Behind the stator of a 60 mm square servo motor, one part holds the fixed bearing, the encoder and its cover. Heights are from the stator joint, going rearward; angles are about the shaft.
- Stator spigot: 51.97 mm, entering 2.5 mm.
- Bearing: 32 × 10 mm (width 0/−0.12), front face at 1.5 mm, fitted from behind. It takes 186 N across, 158 N rearward, 38 N forward.
- A flat plate clamps its outer ring: three M2.5 screws on a 38 mm circle at 30°, 150° and 270°, and a 2.5 mm dowel at 48°.
- Encoder: three feet stand at 11.3 mm in a 44.8 mm bore, with M2.5 screws on a 39 mm circle at 90°, 210° and 330°. It must be true to the bearing.
- Cover: seats at 6.5 mm, inside bore 49.2 mm, narrowing rearward by 1° a side, sealed by a 46.5 × 1.5 mm O-ring.
- On a 62.4 mm circle: four M3 tie screws pass at 58°, four M3 cover screws hold at 32°, both repeating every 90°.
- The motor's four M5 mounting screws, in its front flange, lie on a 70 mm circle at 45°, repeating every 90°. Their key comes from behind, past this part's corners.
- 100,000 a year.

Four neighbours have to share one axis, so this is an A380 die casting whose fits are turned afterwards. The bearing seat, the encoder's bore and the face under its feet are cut together from the rear.

The seat is 9.8 mm deep for a 10 mm bearing. The ring stands 0.2 mm out, and still 0.08 mm at its narrowest, so the clamping plate always bears on it and never just on the bracket. A lip with a 28 mm bore stops the ring in front and takes the forward pull.

A 48.8 mm collar carries the cover. Its groove has a 46.8 mm root, which stretches the O-ring slightly and squeezes it by about 22%.

Channels on both sides of a 3.1 mm web keep the walls even for casting. Round 8 mm pads rise from the channel where the M2.5 screws and the dowel need depth.

The part in CadQuery (millimetres):

```python
"""Rear bracket."""

import math
import cadquery as cq


def tan(degrees):
    return math.tan(math.radians(degrees))


def polar(radius, degrees):
    return radius * math.cos(math.radians(degrees)), radius * math.sin(math.radians(degrees))


FRAME, RECESS, RECESS_R, EDGE_R = 60, 10.2, 5, 0.8
FRONT_L = 17.5
STATOR_L = 38.5
REAR_L = 6.5
STATOR_AT = FRONT_L
REAR_AT = STATOR_AT + STATOR_L
REAR_DRAFT = 1.8
CORE_DRAFT = 3
STOCK = 0.4
CAST_R = 0.8
LEAD_IN = 0.4
SCREW_CIRCLE, COVER_SCREW_ANGLE = 62.4, 32
TIE_ANGLE = 90 - COVER_SCREW_ANGLE
M3 = 3
M3_CLEAR = 3.4
M25 = 2.5
M25_DRILL = 2.05
DRILL_POINT = 118
REAR_BEARING = 12, 18.4, 19, 32, 10  # 6201
REAR_BEARING_AT = 57.5
SEAT_PLAY = 0.01  # H6 seats for the outer rings
NIP = 0.2  # the rear outer ring stands so far out of its seat, and 0.08 at its narrowest: the retainer always bears on it
SPIGOT_D = 52
RECESS_DEPTH = 3
COVER_GROOVE = (46.8, 2, 1.6)
SEAT_FLOOR = REAR_BEARING_AT - REAR_AT
DECK = SEAT_FLOOR + REAR_BEARING[4] - NIP
REAR_FLOOR, REAR_BOSS_D, LIP_BORE = 3.4, 37, 28
COLLAR_D, COLLAR_BORE, COLLAR_TOP, PAD_D = 48.8, 44.8, 13, 8
INNER_CIRCLE, MOUNT_ANGLE, RETAINER_CIRCLE, RETAINER_ANGLE, CLOCK_ANGLE = 39, 90, 38, 30, 48
MOUNT_THREAD, MOUNT_DRILLED = 4.9, 6.3
CLOCK_D = 2.5
CLOCK_IN = 4
CLOCK_PRESS = 0.02
CLOCK_DRILL = 2.3
CLOCK_DRILLED = 4.6


def half_section(*points):
    """A section through the axis, from (radius, z) points."""
    return cq.Workplane("XZ").polyline(points).close()


def frame_outline():
    """The body's section: a square whose corners are recessed for the key of the mounting screws."""
    inner = FRAME / 2 - RECESS + 0.1
    return (
        cq.Sketch()
        .rect(FRAME, FRAME - 2 * RECESS)
        .rect(FRAME - 2 * RECESS, FRAME)
        .clean()
        .reset()
        .vertices("<X or >X or <Y or >Y")
        .fillet(EDGE_R)
        .reset()
        .vertices(cq.selectors.BoxSelector((-inner, -inner, -1), (inner, inner, 1)))
        .fillet(RECESS_R)
        .reset()
    )


def blind_hole(thread, drill, thread_depth, drill_depth):
    """A tapped blind hole that runs down from z = 0."""
    tip = drill_depth + drill / 2 / tan(DRILL_POINT / 2)
    return half_section((0, 0), (thread / 2, 0), (thread / 2, -thread_depth), (drill / 2, -thread_depth),
                        (drill / 2, -drill_depth), (0, -tip)).revolve()


def spots(circle, count, angle):
    return [polar(circle / 2, angle + 360 / count * k) for k in range(count)]


CLAMPS = spots(RETAINER_CIRCLE, 3, RETAINER_ANGLE)
MOUNTS = spots(INNER_CIRCLE, 3, MOUNT_ANGLE)
CLOCK_XY = polar(RETAINER_CIRCLE / 2, CLOCK_ANGLE)


def rear_casting():
    """The rear bracket as it leaves the die, parted at its joint face."""
    top, deck, seat_floor, lean = COLLAR_TOP + STOCK, DECK + STOCK, SEAT_FLOOR + STOCK, tan(CORE_DRAFT)
    recess, seat, lip = SPIGOT_D / 2 - STOCK, REAR_BEARING[3] / 2 - STOCK, LIP_BORE / 2 - STOCK
    boss, collar, collar_bore = REAR_BOSS_D / 2, COLLAR_D / 2 + STOCK, COLLAR_BORE / 2 - STOCK
    rise, pad_h, slope = top - REAR_L, deck - REAR_L, (REAR_FLOOR + STOCK) * lean

    casting = (
        cq.Workplane("XY", origin=(0, 0, -STOCK))
        .placeSketch(frame_outline())
        .extrude(REAR_L + STOCK, taper=REAR_DRAFT)
        .union(cq.Workplane(obj=cq.Solid.makeCone(collar + rise * lean, collar, rise, cq.Vector(0, 0, REAR_L))))
    )
    channel = (
        half_section((0, top), (0, deck), (boss, deck), (boss + pad_h * lean, REAR_L),
                     (collar_bore - rise * lean, REAR_L), (collar_bore, top))
        .revolve()
        .faces("<Z").edges().fillet(CAST_R)
    )
    casting = casting.cut(channel)
    for x, y in [*MOUNTS, *CLAMPS, CLOCK_XY]:
        pad = cq.Solid.makeCone(PAD_D / 2 + pad_h * lean, PAD_D / 2, pad_h, cq.Vector(x, y, REAR_L))
        casting = casting.union(cq.Workplane(obj=pad))
    bore = half_section((0, -STOCK), (lip - (seat_floor + STOCK) * lean, -STOCK), (lip, seat_floor),
                        (seat - (deck - seat_floor) * lean, seat_floor), (seat, deck), (0, deck)).revolve()
    pocket = (
        half_section((boss, -STOCK), (recess, -STOCK), (recess - slope, REAR_FLOOR), (boss + slope, REAR_FLOOR))
        .revolve()
        .faces(">Z").edges().fillet(CAST_R)
    )
    return casting.cut(bore).cut(pocket)


recess, seat, lip, pocket = SPIGOT_D / 2, (REAR_BEARING[3] + SEAT_PLAY) / 2, LIP_BORE / 2, (REAR_BOSS_D + SPIGOT_D) / 4
collar, pilot, beyond = COLLAR_D / 2, COLLAR_BORE / 2, COLLAR_TOP + 1
root, groove, groove_from = COVER_GROOVE[0] / 2, COVER_GROOVE[1], REAR_L + COVER_GROOVE[2]

# joint face and recess; bearing seat, deck and the encoder's pilot; the cover's collar with its O-ring groove
turning = half_section(
    (0, -1), (FRAME, -1), (FRAME, 0), (recess + LEAD_IN, 0), (recess, LEAD_IN), (recess, RECESS_DEPTH), (pocket, RECESS_DEPTH),
    (pocket, 0), (lip, 0), (lip, SEAT_FLOOR), (seat, SEAT_FLOOR), (seat, DECK - LEAD_IN), (seat + LEAD_IN, DECK), (pilot, DECK),
    (pilot, COLLAR_TOP - LEAD_IN), (pilot + LEAD_IN, COLLAR_TOP), (collar - LEAD_IN, COLLAR_TOP), (collar, COLLAR_TOP - 2 * LEAD_IN),
    (collar, groove_from + groove), (root, groove_from + groove), (root, groove_from), (collar, groove_from),
    (collar, REAR_L), (FRAME, REAR_L), (FRAME, beyond), (0, beyond)).revolve()
screws = cq.Workplane("XY", origin=(0, 0, -1))
bracket = (
    rear_casting()
    .cut(turning)
    .cut(screws.polarArray(SCREW_CIRCLE / 2, TIE_ANGLE, 360, 4).circle(M3_CLEAR / 2).extrude(beyond))
    .cut(screws.polarArray(SCREW_CIRCLE / 2, COVER_SCREW_ANGLE, 360, 4).circle(M3 / 2).extrude(beyond))
)
tapped = blind_hole(M25, M25_DRILL, MOUNT_THREAD, MOUNT_DRILLED)
for x, y in MOUNTS + CLAMPS:
    bracket = bracket.cut(tapped.translate((x, y, DECK)))
clock = blind_hole(CLOCK_D - CLOCK_PRESS, CLOCK_DRILL, CLOCK_IN, CLOCK_DRILLED)
bracket = bracket.cut(clock.translate((*CLOCK_XY, DECK)))

result = bracket
```
